- Chops an infrared beam so that a robot can count motor turns. At least 8 pulses a turn are needed, more if the beam resolves them.
- Datum: motor axis, and the top of the circuit board as height 0.
- Shaft: 2.3 mm across, ending at height 7.7, with a straight knurl of 2.37 mm from 3.4 to 6.4.
- Emitter outside, detector inside, facing each other along a radius. Their lenses are 1.5 mm across at height 4.5, with tips at radius 12.45 and 8.25. Both bodies are 5.7 high, and the detector's reaches in to radius 6.
- Up to 6,000 rpm, in household dust.
- It is pushed on last, from above. 200,000 a year.

The detector stands inside the beam's path, so the disc is a cup that hangs over it. Its skirt, 20.8 mm across and 1.1 thick, passes 2 mm from the emitter's lens and 1 mm from the detector's.

The slots are 1.5 mm wide, like the lens. At the skirt's inner radius of 9.3 mm, 18 of them leave bars of 1.7 mm, wide enough to cover the lens. Twenty would leave 1.4 and let light past. The slots are 4.7 mm high and open at the bottom, so a plain mould core forms the whole skirt without slides. The cup is widest at the top of the slots, where the mould parts.

Black acetal blocks the beam and is tough enough for a press fit. The hub is 5 mm long and covers the whole knurl. Its 2.27 mm bore grips the shaft, the knurl stops it from turning, and a chamfer below leads it on.

The model, in CadQuery:

```python
"""Encoder disc, on the motor axis; z = 0 is the lower edge of its skirt, 1 mm above the top of the circuit board."""

import math
import cadquery as cq

DRAFT = 0.75
LEAD_IN = 0.3
ROOT_R = 0.6
DISC_D = 20.8
DISC_H = 6.7
DISC_T = 1.3
DISC_SKIRT_T = 1.1
DISC_SLOTS, DISC_SLOT_W, DISC_SLOT_H = 18, 1.5, 4.7
DISC_DIMPLE_D = 3.4
DISC_HUB_D, DISC_HUB_H, DISC_BORE = 5, 5, 2.27


def lean(height, angle=DRAFT):
    return height * math.tan(math.radians(angle))


ceiling = DISC_H - DISC_T
hub_end = DISC_H - DISC_HUB_H
skirt_r = DISC_D / 2 - DISC_SKIRT_T

disc = (
    cq.Workplane("XZ")
    .polyline([
        # outside, widest at the top of the slots
        (DISC_DIMPLE_D / 2, DISC_H),
        (DISC_D / 2 - lean(DISC_H - DISC_SLOT_H), DISC_H),
        (DISC_D / 2, DISC_SLOT_H),
        (DISC_D / 2 - lean(DISC_SLOT_H), 0),
        # inside of the skirt
        (skirt_r, 0),
        (skirt_r - lean(ceiling), ceiling),
        # hub
        (DISC_HUB_D / 2, ceiling),
        (DISC_HUB_D / 2 - lean(ceiling - hub_end), hub_end),
        # bore, with its lead-in and dimple
        (DISC_BORE / 2 + LEAD_IN, hub_end),
        (DISC_BORE / 2, hub_end + LEAD_IN),
        (DISC_BORE / 2, DISC_H - (DISC_DIMPLE_D - DISC_BORE) / 2),
    ])
    .close()
    .revolve(360, (0, 0, 0), (0, 1, 0))
)

# rim and root of the skirt
disc = (
    disc.edges("%CIRCLE")
    .filter(lambda e: e.radius() > DISC_HUB_D and e.Center().z > DISC_SLOT_H + 0.1)
    .fillet(ROOT_R)
)

slots = (
    cq.Workplane("XY")
    .polarArray(DISC_D / 2, 0, 360, DISC_SLOTS)
    .rect(4 * DISC_SKIRT_T, DISC_SLOT_W)
    .extrude(DISC_SLOT_H, taper=DRAFT)
)

result = disc.cut(slots)
```
